This piece carries a rover's wheel bearings, houses the wheel motor and swings ±28° to steer. The steering axis crosses the wheel axis at right angles; distances run outboard from that crossing.

- Wheel bearings: a pair, 60 mm bore, from 22 to 42 mm, clamped by the motor's flange.
- Lip seal: runs on 70 mm, from 15.5 to 20.5 mm.
- Motor: 42 mm across from 39 to 19 mm, then 40 mm to −16 mm. Its flange has a 44 mm spigot and six M4 screws on a 52 mm circle.
- Steering pins: 10 mm, one above and one below, each with an M5 screw. Their spacers rest 31 mm from the wheel axis, between fork ears 64 mm apart.
- Steering arm: 14 mm thick, its foot 29 mm from the wheel axis, with two M4 screws 12 mm apart.

Loads are 34 N m of wheel torque, a 0.9 kN knock and 1 kN from the actuator 50 mm out. It works in sand. Four a year.

Nearly everything here is round about the wheel axis, so I turn it from stainless 303 bar and mill the rest. Stainless wears better than aluminium under a sandy seal lip and holds short threads.

The bore steps from 44 mm to 41 mm, which clears both motor diameters by 0.5 mm or more a side. The bearing seat ends at 41.7 mm, 0.3 mm short of the bearings, so the motor's flange clamps the rings and not the knuckle.

The inboard body is 66 mm across. Two flats at 31 mm leave 1 mm to each fork ear. In each flat a 10 mm seat, 4 mm deep, takes the pin's side load, and 6.5 mm of wall remains for the M5 thread.

A 14 mm slot keys the steering arm, so its two M4 screws don't carry the thrust in shear. The inboard edge has a 5 mm chamfer.

The model, in OpenSCAD:

```openscad
// Knuckle.

$fn = 96;
eps = 0.01;

PITCH = 0.7;  // M4, ISO 261 coarse
TAP_DRILL = 3.3;
LEAD = 0.5;  // lead-in of seats and spigots
NIP = 0.3;  // a cover that clamps a bearing stays this far off its housing
WHEEL_BEARING_BORE = 60;  // 6812
WHEEL_BEARING_WIDTH = 10;
KING_BEARING_BORE = 10;  // 6900
SEAL_D = 70;
SEAT_Z = 22;
SPINDLE_Z = SEAT_Z + 2 * WHEEL_BEARING_WIDTH;
KNUCKLE_R = 33;
KNUCKLE_BACK = -14;
KNUCKLE_BORE = 44;
COLLAR_Z = 15;
KNUCKLE_FLAT = 31;
KNUCKLE_SIDE = 29;
KNUCKLE_THROAT = 41;
KNUCKLE_CHAMFER = 5;
KINGPIN_SEAT = 4;
STEER_ARM_T = 14;
STEER_SCREW_YS = [-6, 6];

inside = KNUCKLE_BORE / 2;
seat = WHEEL_BEARING_BORE / 2;
shoulder = seat + 2.5;
throat = KNUCKLE_THROAT / 2;
top = SPINDLE_Z - NIP;

// A screw circle.
module ring(radius, count, start = 0) {
    for (k = [0 : count - 1])
        rotate([0, 0, start + 360 * k / count])
            translate([radius, 0, 0])
                children();
}

module block(xs, ys, zs) {
    translate([xs[0], ys[0], zs[0]])
        cube([xs[1] - xs[0], ys[1] - ys[0], zs[1] - zs[0]]);
}

// Goes down from the origin.
module bore(d, depth) {
    translate([0, 0, -depth])
        cylinder(d = d, h = depth + eps);
}

// Blind threads, drilled three pitches deeper.
module tapped(screw, depth) {
    bore(screw, depth);
    bore(TAP_DRILL, depth + 3 * PITCH);
}

module body() {
    rotate_extrude()
        polygon([
            [throat + LEAD, KNUCKLE_BACK],
            [KNUCKLE_R - KNUCKLE_CHAMFER, KNUCKLE_BACK],
            [KNUCKLE_R, KNUCKLE_BACK + KNUCKLE_CHAMFER],
            [KNUCKLE_R, COLLAR_Z],
            [SEAL_D / 2, COLLAR_Z],
            [SEAL_D / 2, SEAT_Z - 1 - LEAD],
            [SEAL_D / 2 - LEAD, SEAT_Z - 1],
            [shoulder, SEAT_Z - 1],
            [shoulder, SEAT_Z],
            [seat, SEAT_Z],
            [seat, top - LEAD],
            [seat - LEAD, top],
            [inside + LEAD, top],
            [inside, top - LEAD],
            [inside, COLLAR_Z],
            [throat + LEAD, COLLAR_Z],
            [throat, COLLAR_Z - LEAD],
            [throat, KNUCKLE_BACK + LEAD]
        ]);
}

difference() {
    body();

    // kingpin flats and bores
    for (turn = [0, 180])
        rotate([0, 0, turn]) {
            block([-KNUCKLE_R, KNUCKLE_R], [KNUCKLE_FLAT, SEAL_D], [KNUCKLE_BACK - eps, COLLAR_Z]);
            translate([0, KNUCKLE_FLAT, 0])
                rotate([-90, 0, 0]) {
                    bore(KING_BEARING_BORE, KINGPIN_SEAT);
                    bore(5, KNUCKLE_FLAT / 2);
                }
        }

    // keys the steering arm
    block([KNUCKLE_SIDE, SEAL_D], [-KNUCKLE_R, KNUCKLE_R], [-STEER_ARM_T / 2, STEER_ARM_T / 2]);
    for (y = STEER_SCREW_YS)
        translate([KNUCKLE_SIDE, y, 0])
            rotate([0, 90, 0])
                bore(4, KNUCKLE_SIDE / 2);

    // spindle screws
    translate([0, 0, top])
        ring(26, 6)
            tapped(4, 9);
}
```
